A moulded housing has a blind shaft open at its top face, left by the mould's core. Water that runs off the deck above would collect in it, so the mouth has to be shut.

The mouth is 15.8 x 16 mm with 1 mm corners. The shaft narrows by 0.55 degrees a side and is more than 50 mm deep, with no ledge to rest on. The closure must end flush with the top face, because a soft gasket strip is squeezed over it when the deck goes on. Moulded size may vary by a few tenths. Splashes are saline and diluted bleach; there is no other load. It is fitted once, by hand, without glue. Yearly need: 400.

With no ledge and no glue, the piece must hold by its own squeeze and still seal when the mouth is a few tenths off. Closed-cell EPDM foam does both, takes up hardly any water and stands diluted bleach.

It is cut 0.8 mm oversize on every side, 17.4 x 17.6 mm, so it is squeezed by about 9 percent across. A few tenths of variation in the mouth leave most of that.

The thickness is 8 mm. That gives a band of contact deep enough to keep the plug from tipping as it is pushed in, and the gasket strip above keeps it from creeping out. The shaft narrows downward, which resists it sinking.

A steel-rule die cuts it from sheet in one stroke. The 1.5 mm corners suit a bent rule and press into the mouth's 1 mm corners.

CAD program (build123d, mm):

```python
"""Wing plug. Shuts the blind shaft in the housing's wing flush with the housing's top, so that nothing runs into it off the deck's edge. x and y are the housing's own; z = 0 is the plug's underside, 8 below that top."""

import math
from build123d import *

WING_X, WING_Y, WING_PLUG_T, WING_PLUG_TIGHT = (-100.5, -84.7), (28.5, 44.5), 8, 0.8  # the shaft's mouth in x and y; the plug's thickness, and its oversize on every side


def round_corners(face, corners):
    """The face with a radius at each corner (x, y, r)."""
    for x, y, r in corners:
        face = face.fillet_2d(r, [min(face.vertices(), key=lambda v: math.hypot(v.X - x, v.Y - y))])
    return face


def outline(*points):
    """A face through corners (x, y) or (x, y, radius); ("arc", x, y) between two corners bows that side through a point."""
    edges, corners = [], [p for p in points if p[0] != "arc"]
    for k, p in enumerate(points):
        q, r = points[(k + 1) % len(points)], points[(k + 2) % len(points)]
        if p[0] != "arc":
            edges.append(Edge.make_three_point_arc(p[:2], q[1:], r[:2]) if q[0] == "arc" else Edge.make_line(p[:2], q[:2]))
    face = round_corners(Face(Wire(edges)), [p for p in corners if len(p) > 2 and p[2] > 0])
    return face if face.normal_at().Z > 0 else -face


def slab(face, z0, z1, mode=Mode.ADD, taper=0, on=Plane.XY):
    """Extrudes a sketch from height z0 to z1 over a plane; a positive taper narrows it toward z1."""
    return extrude(on.offset(z0) * face, amount=abs(z1 - z0), dir=on.z_dir * (1 if z1 > z0 else -1), taper=taper, mode=mode)


def wing_plug_corners():
    (x0, x1), (y0, y1), e = WING_X, WING_Y, WING_PLUG_TIGHT
    return [(x0 - e, y0 - e, 1.5), (x1 + e, y0 - e, 1.5), (x1 + e, y1 + e, 1.5), (x0 - e, y1 + e, 1.5)]


with BuildPart() as stopper:
    slab(outline(*wing_plug_corners()), 0, WING_PLUG_T)

result = stopper.part
```
